A research robot on a wheelchair-style frame needs a holder for marker rods at its front left corner.

- The frame offers a socket that faces forward, with a bore of 16 mm, 15 mm deep, and a face 28 mm across.
- The rods are 12 mm in diameter, and must go in and out by hand and be held by one M8 bolt from below.
- A rod carries 1 kg at most, 200 mm ahead of the socket. Allow three times that for bumps.
- The holder stays on the frame for good. It stands in rain and wet grass.
- Quantity: a single piece.

Everything here is round and only one is needed, so I turn it from free-cutting 11SMnPb30 and blacken it. Blackening alone won't stop rust in wet grass, so it needs oil now and then.

The spigot is 15.94 mm, which leaves 0.06 mm in the socket for epoxy. It is 14 mm long in a 15 mm bore, so the shoulder seats first. Three times 2 N m bends the spigot at 32 × 6,000 / (π × 15.94³) = 15 MPa.

The body is 25 mm across and 40 mm long, inside the socket's 28 mm face. Its 14 mm bore takes the 12 mm rods with easy play. It is 30 mm deep and stops 10 mm above the shoulder, so the spigot stays solid. The wall is 5.5 mm, enough for four turns of M8 thread. The clamping bolt sits 24 mm from the shoulder, near the middle of the bore's depth, where it presses on the rod well inside its end.

The model, in CadQuery:

```python
"""Footrest stub, the holder for the marker rods. z = 0 is its shoulder, on the socket's face; z points forward and x down."""

import cadquery as cq

STUB_L = 40
STUB_BOLT = 24


def make_footrest_stub():
    stub = (
        cq.Workplane("XY")
        .circle(12.5)
        .extrude(STUB_L)
        .faces(">Z")
        .edges()
        .fillet(2)
        .faces(">Z")
        .workplane()
        .hole(2 * 7, STUB_L - 10)
        .faces(">Z")
        .edges(cq.selectors.RadiusNthSelector(0))
        .chamfer(0.5)
    )
    spigot = cq.Workplane("XY").circle(7.97).extrude(-14).faces("<Z").edges().chamfer(0.8)
    bolt = cq.Workplane("YZ", origin=(0, 0, STUB_BOLT)).circle(8 / 2).extrude(13)
    return stub.union(spigot).cut(bolt)


result = make_footrest_stub()
```
